- Upper half of a vacuum pad that lifts cartons. It hangs on a robot arm, so every gram counts.
- Datum: centre of the top face, x along the long side.
- Above: a carrier, held by M6 screws at (±32, ±30).
- Below: a suction plate of 350 × 240 on a gasket, with M4 screws at (0, ±112), (±110, ±112) and (±167, ±59.5). Channels along y, 8 mm deep in its top, join the chamber's cells under the long webs.
- Inside: an ejector 236 × 82 × 14, centred on (12, 0), with M4 screws at (−78, −24) and (100, 24). Drive air enters at (−86, 0), exhaust leaves at (106, 0) through Ø16.
- On top: a G1/4 fitting at (−86, 0), G1/8 ports at (−86, ±50), one for a small puff of air into the chamber and the other for a gauge, in either order, and a silencer with M3 screws at (83, 10) and (129, 10).
- Vacuum: 70 kPa.
- 1,000 a year.

Vacuum presses on the whole roof, yet the pad must be light. It is milled from 6061 plate, 350 × 240 × 31: ports and outline from above, the chamber from below. About 1.8 kg of a 7 kg blank remains.

The roof is 3 mm, the walls 4 and the webs 3. The largest open field, 73 × 116, sees about 20 MPa at 70 kPa.

Threads need more depth, so 15 mm lands cross the middle bay where ports and screws sit. The ejector hangs under them with 2 mm to spare below. Its screw heads, 4 mm high, stand 2 mm out below the body, in the suction plate's channels.

Pocket corners have a 12 mm radius. Where a web meets the wall, that leaves metal for the M4 plate screws, 1.7 mm round each thread, without separate bosses.

Each G1/8 thread is 8 mm deep, and a Ø1.5 jet leads on into the chamber. It meters the puff, and serves the gauge as well.

The part in CadQuery (millimetres):

```python
"""Pad body. Its top lies on z = 0. The webs brace roof and suction plate against the vacuum."""

import cadquery as cq

PITCH = {2: 0.4, 2.5: 0.45, 3: 0.5, 4: 0.7, 5: 0.8, 6: 1, 8: 1.25, 12: 1.75, 16: 2, 20: 1.5}
EDGE_BREAK = 0.5
CARRIER_SLOT_X = 32
PAD = (350, 240, 31)
PAD_CORNER = 4
PAD_SCREW_Y = 30
PAD_SCREW_INSET = 8
PAD_WALL, PAD_WEB, PAD_ROOF, PAD_LAND, PAD_POCKET_R = 4, 3, 3, 15, 12
PAD_BAY_Y = (-58, 58)  # the ejector's bay
PAD_LANDS_X = ((-98, -72), (-39, -25), (25, 39), (77, 135))  # across that bay, for ports and screws
DRIVE_PORT, SIDE_PORT_Y = (-86, 0), 50  # one of the two side ports takes the blow-off tube, and the other is plugged, for a gauge
G_QUARTER, G_EIGHTH = (13.16, 1.337, 11.8), (9.73, 0.907, 8.8)  # G1/4 and G1/8: major diameter, pitch, tap drill
SIDE_PORT_DEPTH = 8
EXHAUST, EXHAUST_D = (106, 0), 16
EJECTOR_SCREWS = ((-78, -24), (100, 24))
BLOW_OFF_D = 1.5  # this jet under each side port passes 100 l/min, which leaves through open valves in the suction plate at under 1 kPa
PAD_WEBS_X = (-110, 0, 110)  # a screw stands wherever a web meets the wall
SILENCER = (54, 90, 18)
SILENCER_AT = (106, 10)
SILENCER_WALL = 8


def corners(a, b, at=(0, 0)):
    return [(at[0] + i * a / 2, at[1] + k * b / 2) for i, k in ((1, 1), (-1, 1), (-1, -1), (1, -1))]


def tap_drill(d, pitch=None):
    pipe = {major: size for major, _, size in (G_QUARTER, G_EIGHTH)}
    return pipe.get(d) or round(d - (pitch or PITCH[d]) + 0.001, 1 if d > 3 else 2)


def drilled_depth(d, depth, pitch=None):
    return depth + 3 * (pitch or PITCH[d])


def drill(body, points, z, kind, d, depth, pitch=None):
    """Holes in the top go down, those in a lower face go up."""
    way = 1 if z < 0 else -1
    face = cq.Workplane("XY", origin=(0, 0, z)).pushPoints(points)
    body = body.cut(face.circle(d / 2).extrude(way * depth))
    if kind == "tapped":
        body = body.cut(face.circle(tap_drill(d, pitch) / 2).extrude(way * drilled_depth(d, depth, pitch)))
    return body


PAD_WEBS_Y = PAD_BAY_Y[0] - PAD_WEB / 2, PAD_BAY_Y[1] + PAD_WEB / 2


def pad_screws():
    """Round the pad's wall."""
    x, y = PAD[0] / 2 - PAD_SCREW_INSET, PAD[1] / 2 - PAD_SCREW_INSET
    return [(a, side * y) for a in PAD_WEBS_X for side in (1, -1)] + [(side * x, b) for b in PAD_WEBS_Y for side in (1, -1)]


def silencer_screws(at=(0, 0)):
    return [(at[0] + side * (SILENCER[0] - SILENCER_WALL) / 2, at[1]) for side in (1, -1)]


def pad_pockets():
    """The vacuum chamber: the ejector's bay, the hollows between its lands, and a row of cells on each side. Each is x0, y0, x1, y1, roof."""
    x, y = PAD[0] / 2 - PAD_WALL, PAD[1] / 2 - PAD_WALL
    low, high = PAD_BAY_Y

    def between(bars):
        edges = [-x, *[edge for bar in bars for edge in bar], x]
        return list(zip(edges[::2], edges[1::2]))
    cells = [(x0, y0, x1, y1, PAD_ROOF)
             for y0, y1 in ((-y, low - PAD_WEB), (high + PAD_WEB, y)) for x0, x1 in between([(at - PAD_WEB / 2, at + PAD_WEB / 2) for at in PAD_WEBS_X])]
    return [(-x, low, x, high, PAD_LAND)] + [(x0, low, x1, high, PAD_ROOF) for x0, x1 in between(PAD_LANDS_X)] + cells


def side_port(side):
    return DRIVE_PORT[0], side * SIDE_PORT_Y


def pad_body_holes():
    """Each is points, z, kind, diameter, depth and, for a pipe thread, pitch."""
    side_ports = [side_port(side) for side in (1, -1)]
    return ((corners(2 * CARRIER_SLOT_X, 2 * PAD_SCREW_Y), 0, "tapped", 6, 10),
            ([DRIVE_PORT], 0, "tapped through", G_QUARTER[0], PAD_LAND, G_QUARTER[1]),
            (side_ports, 0, "tapped", G_EIGHTH[0], SIDE_PORT_DEPTH, G_EIGHTH[1]),
            (side_ports, 0, "clear", BLOW_OFF_D, PAD_LAND),
            ([EXHAUST], 0, "clear", EXHAUST_D, PAD_LAND),
            (silencer_screws(SILENCER_AT), 0, "tapped", 3, 8.5),
            (EJECTOR_SCREWS, -PAD_LAND, "tapped", 4, 7.5),
            (pad_screws(), -PAD[2], "tapped", 4, 11))


body = (
    cq.Workplane("XY")
    .rect(*PAD[:2])
    .extrude(-PAD[2])
    .edges("|Z")
    .fillet(PAD_CORNER)
    .faces(">Z")
    .edges()
    .chamfer(EDGE_BREAK)
)
for x0, y0, x1, y1, roof in pad_pockets():
    pocket = (
        cq.Workplane("XY", origin=((x0 + x1) / 2, (y0 + y1) / 2, -roof))
        .rect(x1 - x0, y1 - y0)
        .extrude(-PAD[2])
        .edges("|Z")
        .fillet(PAD_POCKET_R)
    )
    body = body.cut(pocket)
for holes in pad_body_holes():
    body = drill(body, *holes)

result = body
```
